- Keeps a bundle of cables, about 6 mm thick, off a spinning hollow shaft in a robot's elbow.
- Datum: bottom of a seat in the forearm's hub, on the shaft's axis.
- Hub: turns slowly with the cables; offers a seat 14 mm deep, bored to suit, with a 24 mm opening beyond for the cables.
- Spinning shaft and pulley: 29 mm bore at the narrowest, from 14.5 to 75.5 mm; up to 3,550 rpm.
- Fixed cable grommet: its lip begins at 82.7 mm.
- No load but the cables' rubbing as they twist.
- Some grease mist; not reachable after assembly.
- 1,500 a year.

The tube is held at one end only, in the hub, so that it turns with the cables and touches nothing that spins.

An outside of 27 mm leaves 1 mm all round in the 29 mm bore. The inside is 24 mm, flush with the hub's opening, so the cables meet no step there. That makes the wall 1.5 mm.

The length is 77 mm. It ends 1.5 mm past the pulley, so no cable can reach a spinning edge, and 5.7 mm short of the fixed grommet.

Drawn 6061 tube already has the bore, so only the outside, the ends and their 0.5 mm chamfers are turned. The tube is glued into the full 14 mm of the seat. This needs no thread or screw in so thin a wall.

The part in build123d (millimetres):

```python
"""Guard tube."""

import math
from dataclasses import dataclass
from build123d import *

def polar(radius, degrees, about=(0, 0)):
    return about[0] + radius * math.cos(math.radians(degrees)), about[1] + radius * math.sin(math.radians(degrees))


def oblong(u0, u1, v0, v1, r):
    """A rectangle with round corners. Outlines are lists of circles (u, v, radius), anticlockwise; a negative radius is a hollow."""
    return [(u1 - r, v1 - r, r), (u0 + r, v1 - r, r), (u0 + r, v0 + r, r), (u1 - r, v0 + r, r)]


@dataclass
class Flat:
    """A milled face. over: how much stock may stand above it."""
    at: Plane
    span: tuple
    over: float = 6
    corner: float = 10
    open: bool = True  # nothing stands beside it, so the cutter may run out


@dataclass
class Bore:
    """A bore or, with no depth, a spot face. cored: the size of the hole that is there before."""
    at: Plane
    d: float
    depth: float = 0
    fit: bool = False  # H7, with a lead-in
    cored: float = 0
    over: float = 6
    lead: bool = True
    cutter: float = 20  # the largest that has room
    flare: tuple = None  # a taper at its mouth, down which an O-ring slides: rise in radius, length


@dataclass
class Slot:
    """A short slot along u. It fits a dowel by its flanks, and leaves it free by so much each way."""
    at: Plane
    width: float
    depth: float
    free: float = 1

    @property
    def outline(self):
        return [(u, 0, self.width / 2) for u in (-self.free, self.free)]


@dataclass
class Round:
    """A turned shape along z from start: steps (diameter, z at which it ends) outside and inside, with chamfered edges."""
    start: float
    outside: list
    inside: list = ()
    edge: float = 0.4
    nose: tuple = None  # a taper on its far end, over which a seal's lip slides: fall in radius, length
    foot: tuple = None  # the same on its near end

    @property
    def end(self):
        return self.outside[-1][1]

    def line(self, steps, side):
        points, z = [], self.start
        for k, (d, to) in enumerate(steps):
            rises = [side * (d - steps[n][0]) / 2 if 0 <= n < len(steps) else self.edge for n in (k - 1, k + 1)]
            first, last = (min(self.edge, max(rise, 0)) * (side > 0 or d >= 10) for rise in rises)
            for point in ((d / 2 - side * first, z), (d / 2, z + first), (d / 2, to - last), (d / 2 - side * last, to)):
                if not points or math.dist(point, points[-1]) > 1e-6:
                    points.append(point)
            z = to
        if self.nose and side > 0:
            points[-2:] = [(d / 2, z - self.nose[1]), (d / 2 - self.nose[0], z)]
        if self.foot and side > 0:
            points[:2] = [(steps[0][0] / 2 - self.foot[0], self.start), (steps[0][0] / 2, self.start + self.foot[1])]
        return points

    @property
    def profile(self):
        return self.line(self.outside, 1) + (self.line(self.inside, -1)[::-1] or [(0, self.end), (0, self.start)])


GUARD = (27, 24, 77)  # the tube that keeps the cables off the spinning input shaft
GUARD_TUBE = Round(0, [(GUARD[0], GUARD[2])], [(GUARD[1], GUARD[2])], edge=0.5)


def tangents(circles, inset=0):
    """For each circle of an outline: where the outline meets it, the middle of its arc, where it leaves, and its radius."""
    circles = [(u, v, r - inset) for u, v, r in circles]
    normals = []
    for (u, v, r), (p, q, s) in zip(circles, circles[1:] + circles[:1]):
        normals.append(math.degrees(math.atan2(q - v, p - u) - math.acos((r - s) / math.hypot(p - u, q - v))))
    arcs = []
    for k, (u, v, r) in enumerate(circles):
        turn = (normals[k] - normals[k - 1]) % 360 - 360 * (r < 0)
        arcs.append((*[polar(r, normals[k - 1] + turn * part, (u, v)) for part in (0, 0.5, 1)], r))
    return arcs


def outline(circles, at=Plane.XY, inset=0):
    """The closed line that runs round a list of circles."""
    if len(circles) == 1:
        return at * Pos(*circles[0][:2]) * Wire.make_circle(circles[0][2] - inset)
    arcs, edges = tangents(circles, inset), []
    for (a, middle, b, r), following in zip(arcs, arcs[1:] + arcs[:1]):
        if r:
            edges.append(Edge.make_three_point_arc(a, middle, b))
        edges.append(Edge.make_line(b, following[0]))
    return at * Wire(edges)


def prism(circles, at, height):
    return Solid.extrude(Face(outline(circles, at)), at.z_dir * height)


def revolved(profile, at=Plane.XY):
    """A profile of points (radius, z) turned about a plane's normal."""
    return at * Solid.revolve(Face(Wire.make_polygon([(r, 0, z) for r, z in profile])), 360, Axis.Z)


def cutters(cut):
    """What one machining feature takes away."""
    if isinstance(cut, Flat):
        return [prism(oblong(*cut.span, cut.corner), cut.at, cut.over)]
    if isinstance(cut, Slot):
        return [prism(cut.outline, cut.at, -cut.depth)]
    r = cut.d / 2
    if isinstance(cut, Bore):
        wide, long = cut.flare or (0.4, 0.4)
        mouth = [(r, -long), (r + wide, 0), (r + wide, cut.over)] if cut.flare or cut.fit and cut.lead else [(r, cut.over)]
        return [revolved([(0, -cut.depth), (r, -cut.depth), *mouth, (0, cut.over)], cut.at)]
    if cut.blind:
        core = cut.drill / 2
        profile = [(0, -cut.drill_depth - core * math.tan(math.radians(20))), (core, -cut.drill_depth), (core, -cut.depth), (r, -cut.depth)]
    else:
        profile = [(0, -cut.depth - 0.2), (r, -cut.depth - 0.2)]
    if cut.counterbore:
        profile += [(r, -cut.counterbore[1]), (cut.counterbore[0] / 2, -cut.counterbore[1])]
    if cut.countersink:
        profile += [(r, r - cut.countersink / 2), (cut.countersink / 2, 0)]
    tool = revolved(list(dict.fromkeys([*profile, (profile[-1][0], cut.over), (0, cut.over)])))
    return [cut.at.location * Pos(u, v) * tool for u, v in cut.spots]


def machine(*cuts):
    """Cuts faces, bores and holes into the part that is being built."""
    for cut in cuts:
        add(cutters(cut), mode=Mode.SUBTRACT)


def turned(shape, *cuts):
    with BuildPart() as piece:
        with BuildSketch(Plane.XZ):
            Polygon(*shape.profile, align=None)
        revolve(axis=Axis.Z)
        machine(*cuts)
    return piece.part


def point(frame, x=0, y=0, z=0):
    return [round(v, 3) for v in (frame * Pos(x, y, z)).position]


result = turned(GUARD_TUBE)
```
